- Closes the back of a controller case 268 high, carries its connectors and lets the cooling air out.
- Datum: x from the centre line, seen from inside; heights from the case's underside.
- M4 screws at x = ±57.5, heights 3 and 265, into the top and bottom plates.
- M3 screws at (±57.5, 139.5) into angles and at (-39, 188) and (-39, 243) into a bent flange; these may sit 0.4 off.
- Side covers: inner faces at x = ±63.
- 15-way D-subs, jack screws 33.3 apart, at (-10, 52), (-10, 130), (-10, 208) and (30, 189).
- 9-way D-subs, 25 apart, at (30, 52), (30, 130), (30, 208) and (-25, 24).
- C14 inlet at (25, 24): body 27.5 × 30.5, M3 screws 36 apart.
- Protective earth: M4×8 weld stud with an 8 mm flange, on the inner face at (54, 80), for a wire from the chassis.
- Air: 8 litres a second, from fins at heights 79 to 93, 157 to 171 and 235 to 249. No opening over 6 wide.
- Indoors, wiped with isopropanol; 500 a year.

Everything here but the earth stud is a hole in a flat face, so the panel is 1.5 mm 5052-H32, laser cut without a bend. The aluminium stud is welded to the bare sheet before powder coating, with its thread and flange masked. The program leaves it out, so the drawing must call for it: without it the panel round the mains inlet has no earth wire.

It is 125 mm wide, which leaves 0.5 mm to each cover. Corner holes are 4.5 mm. The M3 holes for the angles and the flange are 3.9 mm, to take up the 0.4 mm error of those parts.

The air leaves through three fields of twelve slots, centred at heights 82, 160 and 238, level with the fins. Each slot is 36 × 3.5 mm, well under the 6 mm limit. The 36 slots give about 4,400 mm², so 8 litres a second leaves at 1.8 m/s. Webs between slots are 3.5 and 4 mm, over twice the sheet's thickness, so the fields stay flat in cutting.

The D-sub openings are 11.4 mm high and 20.8 or 29.1 mm wide, with 3.2 mm holes for the jack screws. The inlet's opening is 28 × 31 mm.

The part in build123d (millimetres):

```python
"""Rear panel."""

from build123d import *

M3_CLEAR, M4_CLEAR = 3.4, 4.5
M3_LOOSE = 3.9
CASE_W = 129
CASE_H = 268
PLATE_T = 3
PORT_X = 57.5
PORT_H = 3
COVER_T, COVER_GAP, REAR_T = 1.5, 0.5, 1.5
INNER_X = CASE_W / 2 - COVER_T
CORNERS = [(x, h) for h in (PORT_H, CASE_H - PORT_H) for x in (-PORT_X, PORT_X)]
REAR_ANGLE_H, REAR_ANGLE_Y = 139.5, 5.5
FLANGE_NUTS = [(-39, 185), (-39, 240)]
AXIS_AT = [(255, 211 - 78 * k) for k in range(3)]
REAR_SCREWS = [(s * (INNER_X - REAR_ANGLE_Y), REAR_ANGLE_H) for s in (-1, 1)] + [(x, h + PLATE_T) for x, h in FLANGE_NUTS]
MOTOR_PORTS = [(-10, h - 3) for _, h in AXIS_AT]
LIMIT_PORTS = [(30, h) for _, h in MOTOR_PORTS]
SERIAL_PORT, INTERLOCK_PORT = (-25, 24), (30, 189)
D_PORTS = {9: [SERIAL_PORT, *LIMIT_PORTS], 15: [INTERLOCK_PORT, *MOTOR_PORTS]}
JACK_PITCH = {9: 25, 15: 33.3}
INLET_AT = (25, 24)
INLET_CUT = (28, 31)
INLET_PITCH = 36
VENT_L, VENT_W, VENT_PITCH, VENT_COUNT = 36, 3.5, (40, 7), (2, 6)
VENT_FIELDS = [(10, h + 27) for _, h in AXIS_AT]


def d_shape(width, height, radius):
    with BuildSketch() as shape:
        Trapezoid(width, height, 80, rotation=180)
        fillet(shape.vertices(), radius)
    return shape.sketch


cut_outs = {ways: d_shape(pitch - 4.2, 11.4, 2.5) for ways, pitch in JACK_PITCH.items()}
with BuildPart() as panel:
    with BuildSketch():
        with Locations((0, CASE_H / 2)):
            Rectangle(2 * (INNER_X - COVER_GAP), CASE_H + REAR_T)
        with Locations(CORNERS):
            Circle(M4_CLEAR / 2, mode=Mode.SUBTRACT)
        with Locations(REAR_SCREWS):
            Circle(M3_LOOSE / 2, mode=Mode.SUBTRACT)
        with Locations(VENT_FIELDS), GridLocations(*VENT_PITCH, *VENT_COUNT):
            SlotOverall(VENT_L, VENT_W, mode=Mode.SUBTRACT)
        for ways, ports in D_PORTS.items():
            with Locations(ports):
                add(cut_outs[ways], mode=Mode.SUBTRACT)
                with GridLocations(JACK_PITCH[ways], 0, 2, 1):
                    Circle(3.2 / 2, mode=Mode.SUBTRACT)
        with Locations(INLET_AT):
            RectangleRounded(*INLET_CUT, 1, mode=Mode.SUBTRACT)
            with GridLocations(INLET_PITCH, 0, 2, 1):
                Circle(M3_CLEAR / 2, mode=Mode.SUBTRACT)
    extrude(amount=REAR_T)

result = panel.part
```
